A radio aerial stands on the 3 mm plastic roof of an outdoor robot, and a knock could tear it out. Design a reinforcement for the inside.

The datum is the aerial's vertical axis. The aerial rises 233 mm above the roof; allow 50 N at its tip. Its foot flange is 21 mm across. Its 5/8-24 thread hangs 24 mm below the roof's outer face and has a flat 6 mm from the axis, facing the robot's middle. A 4 mm nut goes on it, and the cable's plug needs another 10 mm of free thread. The roof's hole is round, 16.5 mm, so nothing yet stops the aerial from turning when the nut is tightened.

The roof's underside is domed: radius 5,997 mm across and 2,397 mm lengthwise, with its crest 136 mm toward the middle and 20 mm toward the nose. 150 a year.

The knock is 50 N x 0.233 m = 11.7 N m. Over the 21 mm flange alone that is a couple of about 555 N on a 3 mm skin. A disc 64 mm across, bonded under the roof, brings it down to about 180 N at its edge.

The disc's upper face follows the roof's double curve, less 0.1 mm for adhesive, so the bond is even. The lower face is flat and level for the nut. Sintered PA12 gives this shape without a tool, which suits 150 a year.

Thread length sets the thickness: 24 - 4 - 10 leaves 10 mm for roof and disc. I use 9 mm, so the disc is about 5.9 mm thick at the axis.

The hole is D-shaped, 16.5 mm across, with its flat 6.3 mm from the axis. It catches the thread's flat and stops the aerial from turning.

The part in build123d (millimetres):

```python
"""Aerial plate. Glued under the roof, it spreads a knock on the aerial and holds it by its flat.

Drawn in the robot's place: the aerial's axis stands at x = -136, y = 250, and z is the height above the floor. From there +x leads to the robot's middle and -y to its nose.
"""

import math
from functools import cache
from build123d import *

GLUE = 0.1
SHELL = 3
HULL_Z = 310
HULL_X = 241
HULL_TAIL = 329
HULL_TAIL_R = 56
HULL_LEAN = 6
ROOF_Y, ROOF_Z, ROOF_R, ROOF_CROWN, ROOF_EDGE = 230, 520, 2400, 6000, 24
HOOD_NOSE = -362
HOOD_NOSE_R = 42
AERIAL_AT = (-136, 250)
AERIAL_FLAT = 6
AERIAL_PLATE_D, AERIAL_GRIP, AERIAL_HOLE = 64, 9, 16.5
UNDER = (Align.CENTER, Align.CENTER, Align.MAX)


def cos(a):
    return math.cos(math.radians(a))


def tan(a):
    return math.tan(math.radians(a))


def seats(axis, level, points):
    """Places on the face that looks along axis ("+Z", "-X", ...) at level; points are the other two coordinates, in x, y, z order."""
    k = "XYZ".index(axis[1])
    normal = [float(axis[0] + "1") * (i == k) for i in range(3)]
    return [Location(Plane((*p[:k], level, *p[k:]), z_dir=normal)) for p in points]


def outline(corners, plane=Plane.XY):
    """A sketch through corners (u, v) or (u, v, radius)."""
    with BuildSketch(plane) as sketch:
        with BuildLine():
            Polyline(*[c[:2] for c in corners], close=True)
        make_face()
        for c in corners:
            if len(c) > 2:
                fillet(sketch.vertices().sort_by_distance((*c[:2], 0))[0], c[2])
    return sketch.sketch


def leaning(level, half, nose, tail, nose_r, tail_r, lean, z0, z1, inset):
    """A prism from z0 to z1 whose sides lean in; its plan is given at level."""
    grow = (level - z0) * tan(lean) - inset / cos(lean)
    x, front, back = half + grow, nose - grow, tail + grow
    with BuildPart() as prism:
        extrude(outline([(-x, front, nose_r + grow), (x, front, nose_r + grow), (x, back, tail_r + grow), (-x, back, tail_r + grow)], Plane.XY.offset(z0)), z1 - z0, taper=lean)
    return prism.part


@cache
def hood(inset):
    """All that lies under the top shell's outer face, moved in by inset."""
    crest, crown, reach = ROOF_R - inset, ROOF_CROWN - inset, 300
    edge = crest - crown + math.sqrt(crown**2 - reach**2)
    axis = Axis((0, ROOF_Y, ROOF_Z - ROOF_R), (1, 0, 0))
    with BuildPart() as body:
        with BuildSketch(Plane(axis.position, (1, 0, 0), (0, -1, 0)).rotated((-5, 0, 0))):
            with BuildLine():
                ThreePointArc((-reach, edge), (0, crest), (reach, edge))
                Polyline((reach, edge), (reach, crest - 400), (-reach, crest - 400), (-reach, edge))
            make_face()
        revolve(axis=axis, revolution_arc=25)
        add(leaning(HULL_Z, HULL_X, HOOD_NOSE, HULL_TAIL, HOOD_NOSE_R, HULL_TAIL_R, HULL_LEAN, HULL_Z, ROOF_Z + 20, inset), mode=Mode.INTERSECT)
        fillet([e for e in body.edges() if e.bounding_box().min.Z > HULL_Z + 50], ROOF_EDGE - inset)
    return body.part


def roof_z(x, y):
    return ROOF_Z - ROOF_R + math.sqrt((ROOF_R - ROOF_CROWN + math.sqrt(ROOF_CROWN**2 - x**2)) ** 2 - (y - ROOF_Y) ** 2)


seat = seats("-Z", roof_z(*AERIAL_AT) - AERIAL_GRIP, [AERIAL_AT])
with BuildPart() as plate:
    with Locations(*seat):
        Cylinder(AERIAL_PLATE_D / 2, 2 * AERIAL_GRIP, align=UNDER)
    add(hood(SHELL + GLUE), mode=Mode.INTERSECT)
    with BuildSketch(Plane(seat[0].position)):
        Circle(AERIAL_HOLE / 2)
        split(bisect_by=Plane.YZ.offset(AERIAL_FLAT + 0.3), keep=Keep.BOTTOM)
    extrude(amount=AERIAL_GRIP, mode=Mode.SUBTRACT)

result = plate.part
```
